Our turntable swings half a turn either way from its middle position, so at both ends its striker arrives at the same spot, from opposite sides. This piece must let it get there, then stop it 10 to 13 mm further on.

It runs on a fixed 30 mm rod, 28 mm above a flat plate. Rubber buffers of 54 mm diameter sit on the rod, their faces 67 mm either side of the middle. The striker is 30 mm long in the direction of travel and 40 mm deep. Its underside passes 58 mm above the plate, and the turntable's own underside is at 87 mm. The striker pushes with 21 kN when the drive stalls, and with about 50 kN if it arrives at full speed. Workshop dust; 100 pieces a year.

The striker pushes the piece ahead of it until a buffer stops it. From the middle, 67 mm must hold half the body, half the horn, half the striker (15) and the overrun. A body 50 mm long and a horn 30 mm long leave 12 mm of overrun.

The horn rises to 80 mm above the plate. It overlaps the striker by 22 mm and clears the turntable by 7. At 50 kN its root, 40 × 30 mm, sees 50,000 × 15 / 6,000 = 125 N/mm², which S235 takes. The inside corners at the root are eased by 2 mm.

The outline is plasma-cut from 40 mm plate, as deep as the striker. A 30.5 mm bore is then drilled through for the rod. It leaves walls of only 4.75 mm at its sides, so a hit at full speed is still to be tested. The underside clears the plate by 1.5 mm, so the plate stops the piece from rolling over on its round rod. It is zinc plated, since paint would rub off in the bore.

The model, in FreeCAD:

```python
"""Stop slider."""

import FreeCAD as App
import Part
from FreeCAD import Vector

SLIDE_HIGH = 28
SLIDE_BORE = 30.5
SLIDER = (50, 54, 40)
SLIDER_GAP = 1.5
SLIDER_HORN = (30, 80)
X, Z = Vector(1, 0, 0), Vector(0, 0, 1)

# about the rod, y upward; the plate below keeps it upright
low, shoulder, top = (y - SLIDE_HIGH for y in (SLIDER_GAP, SLIDER[1], SLIDER_HORN[1]))
half = [
    (SLIDER[0] / 2, low),
    (SLIDER[0] / 2, shoulder),
    (SLIDER_HORN[0] / 2 + 2, shoulder),
    (SLIDER_HORN[0] / 2, shoulder + 2),
    (SLIDER_HORN[0] / 2, top),
]
points = [Vector(x, y, 0) for x, y in half + [(-x, y) for x, y in half[::-1]]]
body = Part.Face(Part.makePolygon(points + points[:1])).extrude(Z * SLIDER[2])
bore = Part.makeCylinder(SLIDE_BORE / 2, SLIDER[0], Vector(-SLIDER[0] / 2, 0, SLIDER[2] / 2), X)

result = body.cut(bore)
Part.show(result)
```
